- Carries one free-rolling wheel under a toy quadcopter. The same part serves at the nose and at both main legs.
- Datum: the wheel's axle, 5.5 mm above the floor.
- Wheel: 11 mm across, with a hub 4.6 mm wide.
- Axle: a steel pin, 1.5 × 8 mm, with a knurl 0.05 mm high at one end. It must stay put in this part while the wheel turns on it.
- The leg's socket opens 7.3 mm above the axle. Its mouth is 6.15 mm wide along the axle and 3.15 mm fore and aft; it is 6 mm deep and narrows by 0.6° a side.
- Above the socket there is free room, at least 7 mm wide along the axle, up to 12 mm above the mouth. At the nose a bar 3 mm wide closes the middle of that room.
- Load: 1 N at the axle from any side, in a hard landing.
- Assembly should take one push, with no loose fasteners.
- 300,000 a year.

One push and no fasteners means a snap fit. I injection mould the fork in ABS, which is stiff and takes the hooks' short bend.

The tenon is 6 × 3 mm. Two slits of 1 mm leave a hook 1.1 mm thick on each side, with a barb of 0.4 mm that catches above the socket. Each hook is 6.05 mm long, so pushing it in strains it by 1.5 × 1.1 × 0.4/6.05² = 1.8 %. The tongue between the hooks ends below the barbs, which clears the bar at the nose.

The hooks must clear that bar on the way in too. A bend of 0.39 mm at the barb swings the tip in by 0.39 × (1 + 1.5 × 1.2/6.05) = 0.5 mm. With the full 1.1 mm up to the tip, the hooks would stand only 0.4 mm from the bar and strike it by 0.1 mm. So the cut above the tongue is 4.4 mm wide, which takes 0.3 mm off the inside of each hook's head. The heads stand 0.7 mm from the bar and pass it with 0.2 mm to spare.

Two cheeks of 1.5 mm stand 5 mm apart and leave the hub 0.2 mm on each side. The bridge is 6.1 mm above the axle, 0.6 mm clear of the tyre. The pin holes are 1.48 mm, so pin and knurl bite.

With 1 N fore or aft at the axle, the tenon's root sees 7.3 N·mm. Hooks and tongue together are 4 mm wide and 3 mm thick: 7.3/(4 × 3²/6) = 1.2 MPa, which is little for ABS.

The model, in FreeCAD:

```python
"""Fork. The origin is on the axle."""

import FreeCAD as App
import Part
from FreeCAD import Vector

SIDES = (1, -1)
PIN_PRESS = 0.02
SOCKET_Z = 12.8
TENON_W = 6
TENON_T = 3
TENON_H = 6
HOOK_T, HOOK_SLIT, HOOK_BARB, HOOK_HEAD = 1.1, 1, 0.4, 1.2  # a hook on each side of the tenon, strained 1.8 %
HOOK_RELIEF = 0.3  # off the inside of each hook's head, which clears the bar at the nose as it bends in
WHEEL_D = 11
PIN_D = 1.5
FORK_W, FORK_GAP, FORK_T, FORK_END_R, BRIDGE_T = 8, 5, 5, 1.8, 1.2
AXLE_Z = WHEEL_D / 2


def mirrored(half):
    """A whole outline from its half at +x."""
    return half + [(-x, z) for x, z in reversed(half) if x]


shoulder = SOCKET_Z - AXLE_Z
x0 = -FORK_W / 2
sides = Part.makePolygon([
    Vector(x0, FORK_END_R, 0),
    Vector(x0, FORK_T / 2, shoulder),
    Vector(x0, -FORK_T / 2, shoulder),
    Vector(x0, -FORK_END_R, 0),
])
end = Part.Arc(Vector(x0, -FORK_END_R, 0), Vector(x0, 0, -FORK_END_R), Vector(x0, FORK_END_R, 0)).toShape()
fork = Part.Face(Part.Wire(sides.Edges + [end])).extrude(Vector(FORK_W, 0, 0))
fork = fork.cut(Part.makeCylinder((PIN_D - PIN_PRESS) / 2, FORK_W, Vector(x0, 0, 0), Vector(1, 0, 0)))

gap_h = shoulder - BRIDGE_T
gap = Part.makeBox(FORK_GAP, 2 * FORK_T, 2 * gap_h, Vector(-FORK_GAP / 2, -FORK_T, -gap_h))
gap = gap.makeFillet(0.8, [e for e in gap.Edges if abs(e.CenterOfMass.y) < 1e-6])
fork = fork.cut(gap)

side, catch = TENON_W / 2, shoulder + TENON_H + 0.1
top = catch + HOOK_HEAD
outline = mirrored([(side, shoulder), (side, catch), (side + HOOK_BARB, catch), (side + HOOK_BARB, catch + 0.3), (side - 0.1, top)])
points = [Vector(x, -TENON_T / 2, z) for x, z in outline]
tenon = Part.Face(Part.makePolygon(points + points[:1])).extrude(Vector(0, TENON_T, 0))
r = HOOK_SLIT / 2
slit_z = shoulder + 0.05
for s in SIDES:
    x = s * (side - HOOK_T - r)
    walls = Part.makePolygon([
        Vector(x + r, -TENON_T, slit_z + r),
        Vector(x + r, -TENON_T, top + 1),
        Vector(x - r, -TENON_T, top + 1),
        Vector(x - r, -TENON_T, slit_z + r),
    ])
    root = Part.Arc(
        Vector(x - r, -TENON_T, slit_z + r),
        Vector(x, -TENON_T, slit_z),
        Vector(x + r, -TENON_T, slit_z + r),
    ).toShape()
    slit = Part.Face(Part.Wire(walls.Edges + [root])).extrude(Vector(0, 2 * TENON_T, 0))
    tenon = tenon.cut(slit)
# the tongue between the hooks ends under their barbs
relief_w = TENON_W - 2 * (HOOK_T - HOOK_RELIEF)
tenon = tenon.cut(Part.makeBox(relief_w, 2 * TENON_T, 2 * HOOK_HEAD, Vector(-relief_w / 2, -TENON_T, catch - 0.3)))

result = fork.fuse(tenon).removeSplitter()
Part.show(result)
```
